Inside a small foam aircraft, one tray carries the battery and the electronics and is fixed to the bay's flat floor. Measured back from the nose, a 217 g battery, 73 mm long and 65 wide, is centred at 100 mm with up to 50 g of equipment on top, held by a 15 mm strap that passes round battery and tray. A foam stop, 40.8 × 8.8 mm at the floor, stands up at 141.2. A power board has M2 screws on 37 × 47 mm centred at 173.5, and a stack of boards has them on a 20 mm square centred at 220; the screws come from below. A second foam stop, ahead of the battery, ends at 63.2. From there the floor is about 64 mm wide as far back as 150, 50 at 200 and 36 at 236. It has a groove 1.8 mm deep for the strap and a recess 2.1 mm deep for each screw head, so the tray lies flat. Every gram counts, and 3,000 trays are needed a year.

The strap and the screws would pull through foam, so a stiff sheet has to spread their load over a glued face. Plywood of 1.5 mm is light, takes glue well and is laser-cut flat, with no tool to pay for.

The outline is 56 mm wide at most and narrows to 28 at the rear, inside the floor. Notches 17 mm long bring it in to 50 mm at the strap, which can then neither slide forward nor back. A 41.2 × 9.2 mm slot drops over the foam stop with 0.2 mm each side, so the tray locates itself while the glue sets.

The 2.2 mm screw holes keep wood round them. Between them, large openings take out weight: four of 18 × 23 mm under the battery, one of 34 × 40 under the power board and one of 13 × 26 under the stack.

The model, in CadQuery:

```python
"""Tray. The nose is at y = 0 and the tail toward -y, so places measured back from the nose are negative here; z = 0 is the glued underside."""

import cadquery as cq

PLY = 1.5
M2_CLEAR = 2.2
PACK_LENGTH = 73
PACK_Y = -100
PACK_STOP = (20, 8, 19)
PACK_PLAY = 0.7
STRAP_Y = PACK_Y
STRAP_WIDTH = 15
TRAY, TRAY_WAIST = [(27, PACK_Y + PACK_LENGTH / 2), (28, -150), (23, -200), (14, -236)], 25
POWER_Y = -173.5
POWER_HOLES = (37, 47)
STACK_Y, STACK_HOLES = -220, 20  # 20 x 20 mm M2 stack


def plan(half, corner):
    """A symmetric outline with round corners, from the points of its right half."""
    points = half + [(-x, y) for x, y in half[::-1]]
    return cq.Workplane("XY").polyline(points).close().extrude(PLY).edges("|Z").fillet(corner)


def window(width, height, corner, places):
    return cq.Workplane("XY").pushPoints(places).rect(width, height).extrude(PLY).edges("|Z").fillet(corner)


def square(x, y):
    return [(a * x / 2, b * y / 2) for a in (1, -1) for b in (1, -1)]


PACK_ENDS = (PACK_Y + PACK_LENGTH / 2, PACK_Y - PACK_LENGTH / 2)
POWER_SCREWS = [(x, POWER_Y + y) for x, y in square(*POWER_HOLES)]
STACK_SCREWS = [(x, STACK_Y + y) for x, y in square(STACK_HOLES, STACK_HOLES)]

tray = (
    plan(TRAY, 4)
    .cut(window(10, STRAP_WIDTH + 2, 1, [(way * (TRAY_WAIST + 5), STRAP_Y) for way in (1, -1)]))
    # the pack's rear stop locates the tray
    .cut(window(2 * PACK_STOP[0] + 1.2, PACK_STOP[1] + 1.2, 2, [(0, PACK_ENDS[1] - PACK_PLAY - PACK_STOP[1] / 2)]))
    # lightening holes
    .cut(window(18, 23, 4, [(x, PACK_Y + y) for x, y in square(22, 41)]))
    .cut(window(34, 40, 6, [(0, POWER_Y)]))
    .cut(window(13, 26, 4, [(0, STACK_Y + 1)]))
    .cut(cq.Workplane("XY").pushPoints(POWER_SCREWS + STACK_SCREWS).circle(M2_CLEAR / 2).extrude(PLY))
)

result = tray
```
